A drone's spray pump hangs under a level 18 mm rail. Design the bracket between them, 300 a year.

Datum: x along the rail from the aircraft's middle, y across it, z = 0 at the rail's underside.
- Two saddles sit over the rail at x = 10 and 48, each 8 mm wide, with M3 threads at y = ±13. Their screws come from below. Their feet stop 0.5 mm above the rail's underside, so that the screws pinch the rail.
- The pump's feet, 6 mm thick, have 4.5 mm holes at x = 27 and 69, y = ±29. M4 screws come from below, and nobody can hold a nut above.
- A hose fitting stands on top, with a 3.4 mm hole at x = 48, y = 39.
- A tank strap, 16 mm wide, loops round the rail at x = 66.
- The pump with its fittings weighs 0.5 kg. A hard landing multiplies that by about eight.
- Vibration, water and pesticide.

Everything meets the rail's underside or a plane parallel to it, so a flat plate is enough: no bends, one laser cut, then anodising. The load is small, 0.5 × 9.81 × 8 = 39 N.

I choose 3 mm of 6061-T6. It is thick enough to hold clinch nuts, but the saddles may pinch it against the rail only lightly. Each of their screws pulls 13 mm from the rail's middle on a strip 14 mm wide, which yields at 276 × (14 × 3² / 6) / 13 = 446 N. An M3 screw at the usual 1 N m pulls about 1700 N and would bend the plate for good. So the saddle screws get 0.2 N m and thread locker: about 330 N each, 206 MPa in the strip, and still 1.3 kN of grip on the rail from the four. The clinch nuts sit in four 5.4 mm holes over the pump's feet, so the pump goes on and off with one key from below.

The outline is 78 x 81 mm, from x = 3 to 81 and y = -37 to 44, with 5 mm corners. It is longer on the side where the hose fitting stands.

The strap passes under the rail just where the plate would lie, so a 20 x 26 mm opening at x = 66 lets it through. A second window between the saddles, 24 x 36 mm, takes out 7 g. Five 3.4 mm holes serve the saddles and the hose fitting.

The model, in OpenSCAD:

```openscad
// Pump plate. z = 0 is its underside, 3 mm below the rail's underside; x and y are the brief's.

$fn = 96;

CLEAR_3 = 3.4;
SIDES = [1, -1];
PUMP_AT = 12;
PUMP_PLATE_X = [3, 81];
PUMP_PLATE_Y = [-37, 44];
PUMP_PLATE_T = 3;
PUMP_FEET = [for (x = [15, 57], s = SIDES) [x, s * 29]];
CLINCH_HOLE = 5.4;
SADDLES = [10, 48];
SADDLE_SCREW = 13;
SADDLE_SCREWS = [for (x = SADDLES, s = SIDES) [x, s * SADDLE_SCREW]];
PUMP_SCREWS = [for (foot = PUMP_FEET) [PUMP_AT + foot[0], foot[1]]];
HOSE_TEE = [48, 27];
HOSE_TEE_LUG = 12;
HOSE_TEE_SCREW = [HOSE_TEE[0], HOSE_TEE[1] + HOSE_TEE_LUG];
TANK_STRAP = 66;

// A rectangle between pairs of limits, with its corners rounded.
module outline(x, y, radius) {
    offset(r = radius)
        offset(delta = -radius)
            translate([x[0], y[0]])
                square([x[1] - x[0], y[1] - y[0]]);
}

module holes(d, places) {
    for (place = places)
        translate(place)
            circle(d = d);
}

function both(half) = [-half, half];

linear_extrude(PUMP_PLATE_T)
    difference() {
        outline(PUMP_PLATE_X, PUMP_PLATE_Y, 5);
        outline([TANK_STRAP - 10, TANK_STRAP + 10], both(13), 3);  // lets the tank strap pass
        outline([SADDLES[0] + 7, SADDLES[1] - 7], both(18), 5);
        holes(CLINCH_HOLE, PUMP_SCREWS);
        holes(CLEAR_3, concat(SADDLE_SCREWS, [HOSE_TEE_SCREW]));
    }
```
